Holds the socket into which a robot's gripper is plugged, inside the wrist tower and behind an opening in its right side.

Origin: tool axis on the forearm's deck; x outward along the arm, y left, z up; mm.

- Deck: M3 threads at (±12, 15) and (±12, −12).
- Socket: 15-pole D-sub facing right, centred at x −7, z 36.5, long side upright. Its flange, 12.5 x 39.2, has its front at y −19. The shell, 7.9 x 24.7, stands 6 out of it. Two M3 posts fix it, 33.3 apart.
- Motor plate: ends at x −20.7.
- Tower wall: inside radius 28.8 about the axis.
- Plugging pushes with up to 50 N.
- One per robot, 1,000 robots a year.

An angle of 2 mm stainless 304, laser cut and bent once at R2, joins the deck to an upright socket. At this volume it needs no tool of its own.

Plugging decides the thickness: 50 N at 36.5 above the deck is 1.8 N m, and a width of 34 gives 34 x 2² / 6 = 22.7 mm³, so about 80 MPa at the bend. 304 yields above 200. The foot runs left under the push, out to y 20, and its four screws hold it down.

The width also leaves 3.7 to the motor plate, and every corner lies inside the tower's radius.

The socket mounts from behind, against the upright's inner face at y −19. One cut-out of 11.4 x 28.8 passes the shell; a slot 3.2 wide runs through it to both posts.

CAD program (FreeCAD, mm):

```python
"""Port bracket, drawn from the elbow's axis and the forearm's underside: the brief's origin, the tool axis on the deck, is at (200, 0, 47.5) here."""

import math

import FreeCAD as App
import Part
from FreeCAD import Vector

LINK = 200
CLEARANCE = {2.5: 2.9, 3: 3.4, 4: 4.5, 5: 5.5, 6: 6.6}
ROOF = 2.5
SHEET, BEND_R = 2, 2  # of lids and brackets
FOREARM_BEAM = 50
PORT_AT = (193, 84)
PORT_BRACKET_Y = -21
FOREARM_DECK = FOREARM_BEAM - ROOF
UP = Vector(0, 0, 1)
AHEAD = Vector(1, 0, 0)
LEFT = Vector(0, 1, 0)
SIDES = (1, -1)

PORT_BRACKET_SCREWS = [Vector(LINK + s * 12, y, FOREARM_DECK) for s in SIDES for y in (15, -12)]
PORT_PITCH = 33.3  # D-sub shell size A


def line(a, b):
    return Part.LineSegment(a, b).toShape()


def arc(a, b, c):
    return Part.Arc(a, b, c).toShape()


def bent_sheet(xs, y, z, foot_y, top):
    """A foot with its underside at height z, a quarter bend along x and a leg whose outer face is at y."""
    outer = BEND_R + SHEET
    centre_y, centre_z = y + outer, z + outer
    k = math.sqrt(0.5)

    def p(py, pz):
        return Vector(xs[0], py, pz)

    wire = Part.Wire([
        line(p(foot_y, z), p(centre_y, z)),
        arc(p(centre_y, z), p(centre_y - k * outer, centre_z - k * outer), p(y, centre_z)),
        line(p(y, centre_z), p(y, top)),
        line(p(y, top), p(y + SHEET, top)),
        line(p(y + SHEET, top), p(y + SHEET, centre_z)),
        arc(p(y + SHEET, centre_z), p(centre_y - k * BEND_R, centre_z - k * BEND_R), p(centre_y, z + SHEET)),
        line(p(centre_y, z + SHEET), p(foot_y, z + SHEET)),
        line(p(foot_y, z + SHEET), p(foot_y, z)),
    ])
    return Part.Face(wire).extrude(AHEAD * (xs[1] - xs[0]))


def upright_slot(x, y, z, pitch, width, depth):
    """A slot along z, centred on (x, z), that goes from y towards +y."""
    r, h = width / 2, pitch / 2
    a, b = Vector(x - r, y, z - h), Vector(x + r, y, z - h)
    c, d = Vector(x + r, y, z + h), Vector(x - r, y, z + h)
    wire = Part.Wire([
        arc(a, Vector(x, y, z - h - r), b),
        line(b, c),
        arc(c, Vector(x, y, z + h + r), d),
        line(d, a),
    ])
    return Part.Face(wire).extrude(LEFT * depth)


PORT_BRACKET_X, PORT_BRACKET_TOP, PORT_FOOT_Y = (LINK - 17, LINK + 17), PORT_AT[1] + 22, 20
PORT_CUTOUT = (11.4, 28.8)  # for a D-sub of shell size A, mounted from behind

bracket = bent_sheet(PORT_BRACKET_X, PORT_BRACKET_Y, FOREARM_DECK, PORT_FOOT_Y, PORT_BRACKET_TOP)

width, height = PORT_CUTOUT
cutout = Part.makeBox(width, SHEET, height, Vector(PORT_AT[0] - width / 2, PORT_BRACKET_Y, PORT_AT[1] - height / 2))
corners = [e for e in cutout.Edges if e.BoundBox.YLength > SHEET / 2]
cutout = cutout.makeFillet(2, corners)
bracket = bracket.cut(cutout)
bracket = bracket.cut(upright_slot(PORT_AT[0], PORT_BRACKET_Y, PORT_AT[1], PORT_PITCH, 3.2, SHEET))

for place in PORT_BRACKET_SCREWS:
    bracket = bracket.cut(Part.makeCylinder(CLEARANCE[3] / 2, SHEET, place, UP))

result = bracket.removeSplitter()
Part.show(result)
```
